A shell for the back of a prosthetic hand, hiding the circuit board and the knuckles. Datum: middle of the hand's base plate, underside; x to the little finger, y to the back, z to the fingertips.

- Base plate: its rim ends at z 2, and its floor stands at z 3 inside the shell. A palm cover meets the shell at y 3 on the +x side.
- Knuckle axes: y 0, at x −27.75, −9.25, 9.25, 27.75 and z 88, 90.5, 85.5, 80.5. Each carries a round cap 15 mm wide that rises to y 20 and turns 90°.
- M2.5 threads: x −24, z 57.5 and x 26, z 51, both from y 11.5; x 0.5, z 6.5, from y 17.
- The thumb needs the −x side open below y 9 at the wrist, and below y 11 at z 53.
- A glove is pulled over it: stay within x ±42 and y 27, with no sharp steps.
- No grip load. 300 a year.

A glove has to slide over this shell, so it needs a smooth skin and a shape that flows from wrist to knuckles. Moulding in PA6-GF30 gives both in one thin, stiff piece.

The wall is 1.6 mm, and thins to about 1 mm at the hoods' front edges. The mould opens along y, so bosses, ribs and knuckle hoods have draft, and the hoods' front edges lean a few degrees to let the two halves close on each other.

Each knuckle gets its own round hood. Its inside has a radius of 8.2 mm about y 13, so it peaks at y 21.2 and leaves 1.2 mm over the turning cap. Ribs 1.4 to 1.9 mm thick stand between the knuckles and close the gaps when the fingers bend.

The hoods' front edges stand up to 2.5 mm above the straight fingers. Square edges would catch the glove there and miss the need for no sharp steps, so their outer corners are rounded to 0.5 mm, over the top and down both flanks.

Three screws hold the shell. Their heads lie sunk in bosses that reach down to the threads, so tightening does not bend the skin. The edge on the −x side is cut away along the thumb's path.

CAD program (CadQuery, mm):

```python
"""Back cover."""

from math import cos, pi, radians, sin, tan
import cadquery as cq

FINGERS = ("index", "middle", "ring", "little")
FINGER_PITCH = 18.5
KNUCKLE_X = {name: (k - 1.5) * FINGER_PITCH for k, name in enumerate(FINGERS)}
KNUCKLE_Z = {"index": 88, "middle": 90.5, "ring": 85.5, "little": 80.5}
DRAFT, SHUT_OFF = tan(radians(1)), tan(radians(3.5))
FLOOR_Z = 3
RIM_Z = 2
CUFF_Z = 9.3
SEAM_Y = 3
SKIN = 1.6
SKIN_ROWS = [(CUFF_Z, 23, -25, 20, 2.1, 2.5), (20, 24.6, -23.7, 21.3, 2.2, 2.8), (30, 27.2, -21.6, 22.7, 2.3, 3),
             (44, 32, -16.6, 24.2, 2.7, 3.3), (57, 36, -10.6, 24.6, 3.6, 3.6), (68, 37.7, -8.8, 23.8, 4, 3.7), (78, 37.6, -8, 21.4, 4, 3.6), (88, 36, -8, 16.5, 4, 3.4), (98, 33, -8, 10, 4, 3.3)]
HOOD_Y, HOOD_END, HOOD_ROOM = 13, 8, 8.2
HOOD_EDGE = 0.5  # radius of the front edges' outer corners, which a glove slides over
HOOD_ROWS = [(-26, 3.5), (-19, 7), (-11, 9.1), (-3, 9.8), (3, 9.8), (6.5, 9.5), (HOOD_END, 9.1)]  # from the knuckle, radius
COVER_SCREWS = [(-24, 57.5, 20.4), (26, 51, 18.4), (0.5, 6.5, 18.5)]  # x, z, seat
HOOD_INSIDE = [(-19, 5.4), (-11, 7.7), (-3, HOOD_ROOM), (3, HOOD_ROOM), (HOOD_END + 1, HOOD_ROOM)]
COVER_BOSS_R, DIVIDER_HALF = 3.7, 0.7
THUMB_OPENING = [(0, -20), (9, -20), (9, 15), (11, 45), (11, 53), (SEAM_Y, 63), (0, 63)]
SPINE_BACK = 11.5
HORN_TOP = -13.5


def dee(radius, half, under, centre, origin):
    """A hood's section: round on top, with flanks that spread a little toward the palm."""
    lean = (half - radius) / (centre - under)
    u, v = radius * cos(lean), centre + radius * sin(lean)  # the round runs smoothly into the flanks, so that a fillet can follow both
    return (
        cq.Workplane("XY", origin=origin)
        .moveTo(-u, v)
        .lineTo(-half, under)
        .lineTo(half, under)
        .lineTo(u, v)
        .threePointArc((0, centre + radius), (-u, v))
        .close()
        .val()
    )


def oval_points(half, under, top, mid, n_under, n_top, count=24):
    """Points round a full oval; n = 2 is an ellipse."""
    points = []
    for k in range(count):
        c, s = cos(2 * pi * k / count), sin(2 * pi * k / count)
        n, high = (n_top, top - mid) if s > 0 else (n_under, mid - under)
        r = (abs(c) ** n + abs(s) ** n) ** (-1 / n)
        points.append((half * r * c, mid + high * r * s))
    return points


def oval(points, z):
    """A closed spline through points, with even parameters, so that the sections of a loft match point for point."""
    edge = cq.Edge.makeSpline(
        [cq.Vector(x, y, z) for x, y in points],
        periodic=True,
        parameters=[float(k) for k in range(len(points) + 1)],
    )
    return cq.Wire.assembleEdges([edge])


def cone_y(radius, x, z, low, high):
    """A drafted round along y, which widens toward the back."""
    return cq.Solid.makeCone(
        radius, radius + (high - low) * DRAFT, high - low, cq.Vector(x, low, z), cq.Vector(0, 1, 0)
    )


def skin_points(row, wall=0):
    _, half, palm, back, n_palm, n_back = row
    return oval_points(half - wall, palm + wall, back - wall, 0, n_palm, n_back)


def palm_skin(wall=0):
    rows = []
    for row in SKIN_ROWS:
        p = skin_points(row, wall)
        rows.append((row[0], p[13:] + p[:13]))  # from the thumb
    sections = [oval(points, z) for z, points in rows]
    cuff = cq.Solid.makeLoft([oval(rows[0][1], RIM_Z), sections[0]], True)  # a straight cuff, with a crease where the flare begins
    return cq.Workplane(obj=cuff).union(cq.Workplane(obj=cq.Solid.makeLoft(sections)))


def hood_ends(beyond):
    """What lies before a stepped line across the knuckles, which leans for the mould."""
    ends = [(KNUCKLE_X[f] + s * (FINGER_PITCH / 2 + 3 * (f == edge)), KNUCKLE_Z[f] + beyond) for f in FINGERS for s, edge in ((-1, "index"), (1, "little"))]
    corners = [(ends[0][0], -20), *ends, (ends[-1][0], -20)]
    wire = cq.Wire.makePolygon([cq.Vector(x, 0, z) for x, z in corners], close=True)
    return cq.Workplane(obj=cq.Solid.extrudeLinear(wire, [], cq.Vector(0, 30, -30 * DRAFT)))


def hood(f, rows):
    sections = [dee(r, r + (HOOD_Y - 1) * DRAFT, 1, HOOD_Y, (KNUCKLE_X[f], 0, KNUCKLE_Z[f] + z)) for z, r in rows]
    return cq.Workplane(obj=cq.Solid.makeLoft(sections))


def cuff_edge(reach):
    """Draft on the edge that stands on the base plate's rim."""
    return (
        cq.Workplane("YZ", origin=(-45, 0, 0))
        .polyline([(SEAM_Y, RIM_Z), (SEAM_Y + reach, RIM_Z + 0.6 * DRAFT * abs(reach)), (SEAM_Y + reach, 0), (SEAM_Y, 0)])
        .close()
        .extrude(90)
    )


def below_seam():
    return cq.Workplane("XY").box(90, SEAM_Y + 10, 110, centered=False).translate((-45, -10, 0))


def back_form():
    """The back cover before it is hollowed."""
    form = palm_skin().intersect(hood_ends(HOOD_END - 4))
    for f in FINGERS:
        front = cq.Plane(origin=(0, 0, KNUCKLE_Z[f] + HOOD_END), xDir=(1, 0, 0), normal=(0, SHUT_OFF, 1))
        bonnet = hood(f, HOOD_ROWS).cut(cq.Workplane(front).rect(120, 120).extrude(20))
        bonnet = bonnet.faces(">Z").edges("not <Y").fillet(HOOD_EDGE)  # all but the lowest edge, which is cut away
        form = form.union(bonnet)
    form = form.cut(below_seam())
    form = form.cut(cq.Workplane("YZ", origin=(-45, 0, 0)).polyline(THUMB_OPENING).close().extrude(35))
    form = form.cut(cuff_edge(25))
    for x, z, seat, foot in cover_bosses():
        for radius, low, high in ((2.6, seat, 30), (1.35, foot, seat)):
            form = form.cut(cq.Workplane(obj=cone_y(radius, x, z, low, high)))
    return form


def cover_bosses():
    return [(x, z, seat, SPINE_BACK if z > 20 else 17) for x, z, seat in COVER_SCREWS]


def back_room():
    room = palm_skin(SKIN).intersect(hood_ends(HOOD_END - 4 - SKIN))
    for f in FINGERS:  # room for each knuckle to roll in
        room = room.union(hood(f, HOOD_INSIDE))
    for x, z, _, foot in cover_bosses():
        boss = cone_y(min(COVER_BOSS_R, z - FLOOR_Z - 0.15), x, z, foot, foot + 15)
        room = room.cut(cq.Workplane(obj=boss))
    return room.cut(dividers())


def dividers():
    """Ribs between the knuckles, which reach on past the seam to y -1."""
    ribs = cq.Workplane("XY")
    for a, b in zip(FINGERS, FINGERS[1:]):
        x, (low, high) = (KNUCKLE_X[a] + KNUCKLE_X[b]) / 2, sorted((KNUCKLE_Z[a], KNUCKLE_Z[b]))
        bottom, top = high + HORN_TOP + 0.6, low + HOOD_END - 0.4
        rib = (
            cq.Workplane("XZ", origin=(x, -1, (bottom + top) / 2))
            .rect(2 * DIVIDER_HALF, top - bottom)
            .workplane(offset=-24)
            .rect(2 * (DIVIDER_HALF + 0.28), top - bottom + 2 * 0.28)
            .loft(combine=True)
        )
        ribs = ribs.add(rib)
    return ribs.combine()


cover = back_form().cut(back_room()).union(dividers().intersect(below_seam()))

result = cover
```
